An operator turns this by half a turn to drive a locking pin 12 mm along its bore, and it also has to be the follower that runs in the lock's helical slot. The pin is 14.96 mm in diameter with an M5 x 0.5 thread right across it; measured from the pin's axis, the surrounding barrel ends at 13 mm, its slot is 5.2 mm wide with closed ends, and the mounting face lies 17 mm behind. A hand may push with 50 N at the grip, the detent takes at least 3.4 N there to release, and 80 are needed a year for indoor use.

One piece does three jobs: screw, cam follower and grip. It is turned from 420 stainless bar, ball included, then hardened and tempered tough, because the stem slides on the slot's flank at every use.

The stem is 5 mm in diameter, which leaves 0.2 mm in the slot. It runs from 1.5 mm past the pin's axis, so its fine thread has 9 mm in the pin.

An 11 mm ball is centred 43 mm from the axis. That leaves 25 mm of bare stem between barrel and ball for the fingers, and 11.5 mm between ball and mounting face.

A 50 N push acts 35.5 mm from the pin's surface. On the 4.4 mm thread root that gives about 215 MPa, well within hardened steel but more than I would ask of a soft stainless.

The model, in CadQuery:

```python
"""Lock handle."""

import cadquery as cq

PIN_D = 15
HANDLE_D = 5
HANDLE_L = 43
HANDLE_IN = 9
KNOB_D = 11

HANDLE_START = PIN_D / 2 - HANDLE_IN

knob = cq.Workplane("XY").sphere(KNOB_D / 2).translate((0, 0, HANDLE_L))

handle = (
    cq.Workplane("XY", origin=(0, 0, HANDLE_START))
    .circle(HANDLE_D / 2)
    .extrude(HANDLE_L - HANDLE_START)
    .faces("<Z")
    .edges()
    .chamfer(0.5)
    .union(knob)
)

result = handle
```
